A robot's arm lifts through 115°, and a roller switch must trip at each end of that range. This part turns with the lift shaft and works both switches.
- Shaft: 10 mm, with a flat that leaves 9 mm. The flat faces rearward when the arm is level.
- The rollers are 4.8 mm across and 3 mm wide. They touch 66.5° above and below straight ahead. The middle of the arm's range is 17.5° above level.
- A switch trips when its roller is pushed out to 21.6 mm from the shaft's centre, and is damaged beyond 22.4 mm.
- The arm may run 5° past the trip before it meets a stop.
- Along the shaft there is 9.5 mm between a potentiometer and a bearing's shim. The part must keep the shaft from sliding out.
- Left and right arms are mirror images.
- Quantity: two a year.

The switch leaves a window from 21.6 to 22.4 mm, so the lobe's top is at 22 mm, in the middle. The top spans 12°, or about 9° once its corners are rounded. The trip comes about 9° before the lobe's middle, and the 5° of overrun ends with the roller still on the top. A straight ramp on each side lets the roller climb from either direction.

The profile is flat, so I laser-cut it from 8 mm 6061, then ream the bore to 10.02 mm. The 8 mm covers the 3 mm roller, leaves 1.5 mm to the potentiometer, and gives an M4 set screw 2 mm of metal on each side. That screw bears on the shaft's flat, which clocks the lobe and holds the part against the shim.

The lobe sits 17.5° off the line of the screw. Turned over, the same piece suits the other arm.

The part in CadQuery (millimetres):

```python
"""Cam. A lobe with a ramp on each side; it is turned over for the other side of the robot."""

import math
import cadquery as cq

SLIDING = 0.02
LIFT_BEARING = (10, 22, 6, 25, 1.5)  # F6900ZZ
CAM_T = 8
CAM_D = 22
CAM_BASE = 19
CAM_REACH = 22
CAM_DWELL = 12
LIFT_DOWN, LIFT_UP = 40, 75  # fully down, the outstretched tips reach the floor
LIFT_MID = (LIFT_UP - LIFT_DOWN) / 2


def polar(r, angle):
    return (r * math.cos(math.radians(angle)), r * math.sin(math.radians(angle)))


ramp = CAM_DWELL / 2 + math.degrees(math.acos(CAM_BASE / CAM_REACH))
lobe = (
    cq.Workplane("XY")
    .lineTo(*polar(CAM_BASE, LIFT_MID - ramp))
    .lineTo(*polar(CAM_REACH, LIFT_MID - CAM_DWELL / 2))
    .threePointArc(polar(CAM_REACH, LIFT_MID), polar(CAM_REACH, LIFT_MID + CAM_DWELL / 2))
    .lineTo(*polar(CAM_BASE, LIFT_MID + ramp))
    .close()
    .extrude(CAM_T)
)
bore = cq.Workplane("XY").circle((LIFT_BEARING[0] + SLIDING) / 2).extrude(CAM_T)
side_hole = (
    cq.Workplane("YZ", origin=(-CAM_D / 2, 0, CAM_T / 2))
    .circle(4 / 2)
    .extrude(CAM_D / 2)
)
cam = (
    cq.Workplane("XY")
    .circle(CAM_D / 2)
    .extrude(CAM_T)
    .union(lobe)
    .cut(bore)
    .cut(side_hole)
)

result = cam
```
